Background: a kitchen juicer is cranked by hand for several minutes at a time. This is the part that the palm holds.

- Datum: z = 0 at the outer face of the crank's eye, which is 16 mm across.
- It spins on a fixed steel pin of 8 mm, with 83 mm free between the eye and a washer 12 mm across.
- It must turn freely when damp, and must not bind end to end.
- A full palm, about 80 mm wide, pushes with up to 50 N from any side.
- The fingers should not slip off toward the crank.
- Wet hands and daily rinsing; it is not soaked.
- One per juicer, 20,000 a year.

Beech is warm in the hand, hard and close-grained, and it turns well. I drill and turn it from dowel, with the grain along the axis for strength, and varnish it against water.

At 82 mm long it fills the palm and keeps 1 mm of end play. The 8.5 mm bore leaves 0.5 mm on the pin, so some swelling does not lock it.

The outline is two smooth arcs. A 26 mm belly sits about 49 mm from the crank, where the palm closes. A waist of about 17 mm follows, and then a 21 mm flare that stops the fingers before they reach the crank. The outer end tapers to 13 mm, close to the washer's 12 mm.

That end is the weak place: only 2.25 mm of wood is left round the bore, so a hard knock could split it.

The part in CadQuery (millimetres):

```python
"""Grip."""

import cadquery as cq

GRIP_L, GRIP_EDGE = 82, 1
GRIP = [(13, GRIP_L), (26, 51), (20, 26), (21, 2)]  # diameter, z
GRIP_BORE = 8.5


def grip_arcs():
    """The grip's outline from its small end: an arc through the first three rows, then one tangent arc to each further row."""
    points = [(d / 2, z) for d, z in GRIP]
    outline = cq.Workplane("XZ").moveTo(*points[0]).threePointArc(points[1], points[2])
    for point in points[3:]:
        outline = outline.tangentArcPoint(point, relative=False)
    return outline


flare_d, flare_z = GRIP[-1]
grip = (
    grip_arcs()
    .lineTo(flare_d / 2, GRIP_EDGE)
    .lineTo(flare_d / 2 - GRIP_EDGE, 0)
    .lineTo(0, 0)
    .lineTo(0, GRIP_L)
    .close()
    .revolve(360, (0, 0, 0), (0, 1, 0))
    .faces(">Z")
    .workplane(origin=(0, 0, GRIP_L))
    .hole(GRIP_BORE)
)

result = grip
```
